All supplies enter our robot through a window at the back of its base. This piece closes the window and carries the fittings.

The window is 164 mm wide and 112 high, in a flat face about 200 wide. From its centre, six M5 threads stand at 66 up and down, in columns at 0 and 88 to either side. The floor is 92 below the centre.

To be carried:
- two connector housings: cut-out 35 × 66, flange 43 × 93, M4 screws on 32 × 83; they need 20 mm between them for their levers
- a battery box: cut-out 60 square, flange 70 square, M4 screws on 60 × 60
- an air union and a fuse holder, both M12 × 1
- an M6 earth bolt outside and an M5 earth screw inside

Users tug at the cables, and coolant mist gets here. The back can't be reached once the plate is on. 2,000 a year.

Since nobody can hold a nut behind the plate, every fitting screws into the plate itself. That sets the thickness: 6 mm gives the M12 × 1 fittings six full threads and the M6 earth bolt as many. Steel S235 carries such threads and takes the cables' tugs. The outline and the large cut-outs are lasered, the threads are tapped and the plate is painted. The threads are masked from the paint, and so is a spot 14 mm across round each earth point, outside at the M6 bolt and inside at the M5 screw, because paint under a terminal would insulate it.

It measures 196 × 148 mm, which covers the window by 16 to 18 mm all round and ends 18 mm above the floor. Metal on metal, this rim would let coolant mist creep in to the live contacts, so a flat gasket goes between the two. It is a piece of its own, and its designer is asked for 1 mm NBR with the plate's outline, the window's opening and the six screw holes of 5.5 mm. Squeezed to 0.85 mm, it leaves the M5 × 16 fixing screws 9 mm of thread in the base.

The connectors lie flat, one above the other, 66 mm apart, so 23 mm stay free between their flanges for the levers. They sit 35 mm to one side and the battery box 48 to the other, which leaves 1.5 mm between the flanges. The air union, the fuse holder and both earth points share the strip below the battery box. All cut-outs fall inside the window. Six holes of 5.5 mm take the fixing screws.

The model, in CadQuery:

```python
"""Connector plate, lying on its inner face. The origin is the window's centre; x points up and z out of the base."""

import cadquery as cq


def grid(width, height):
    return [(u * width / 2, v * height / 2) for u in (-1, 1) for v in (-1, 1)]


def about(centre, at):
    return [(centre[0] + u, centre[1] + v) for u, v in at]


CLEARANCE = 5.5  # M5
PANEL_SHEET, PANEL_WIDTH, PANEL_HEIGHT = 6, 196, 148
CONNECTORS, BATTERY_AT, AIR_AT, FUSE_AT, EARTH_AT = [(33, -35), (-33, -35)], (20, 48), (-42, 26), (-42, 48), (-44, 70)
EARTH_BOLT = (-26, 68)  # for the user's earth lead
CONNECTOR_CUT, CONNECTOR_HOLES = (35, 66), grid(32, 83)  # size 10B bulkhead housing
BATTERY_CUT, BATTERY_HOLES = 60, grid(60, 60)
PANEL_SCREWS = [(u, v) for u in (-66, 66) for v in (-88, 0, 88)]
CONNECTOR_SCREWS = [at for centre in CONNECTORS for at in about(centre, CONNECTOR_HOLES)]
BATTERY_SCREWS = about(BATTERY_AT, BATTERY_HOLES)

connector_cuts = (
    cq.Workplane("XY")
    .pushPoints(CONNECTORS)
    .rect(*CONNECTOR_CUT)
    .extrude(PANEL_SHEET)
    .edges("|Z")
    .fillet(3)
)
battery_cut = (
    cq.Workplane("XY")
    .center(*BATTERY_AT)
    .rect(BATTERY_CUT, BATTERY_CUT)
    .extrude(PANEL_SHEET)
    .edges("|Z")
    .fillet(16)
)

plate = (
    cq.Workplane("XY")
    .box(PANEL_HEIGHT, PANEL_WIDTH, PANEL_SHEET, centered=(True, True, False))
    .edges("|Z")
    .fillet(6)
    .cut(connector_cuts)
    .cut(battery_cut)
    .faces(">Z")
    .workplane(origin=(0, 0, PANEL_SHEET))
    .pushPoints(PANEL_SCREWS)
    .hole(CLEARANCE)
    # connector and battery box screws
    .pushPoints(CONNECTOR_SCREWS + BATTERY_SCREWS)
    .hole(4)
    # earth screw
    .pushPoints([EARTH_AT])
    .hole(5)
    # earth bolt
    .pushPoints([EARTH_BOLT])
    .hole(6)
    # air inlet and fuse holder
    .pushPoints([AIR_AT, FUSE_AT])
    .hole(12)
)

result = plate
```
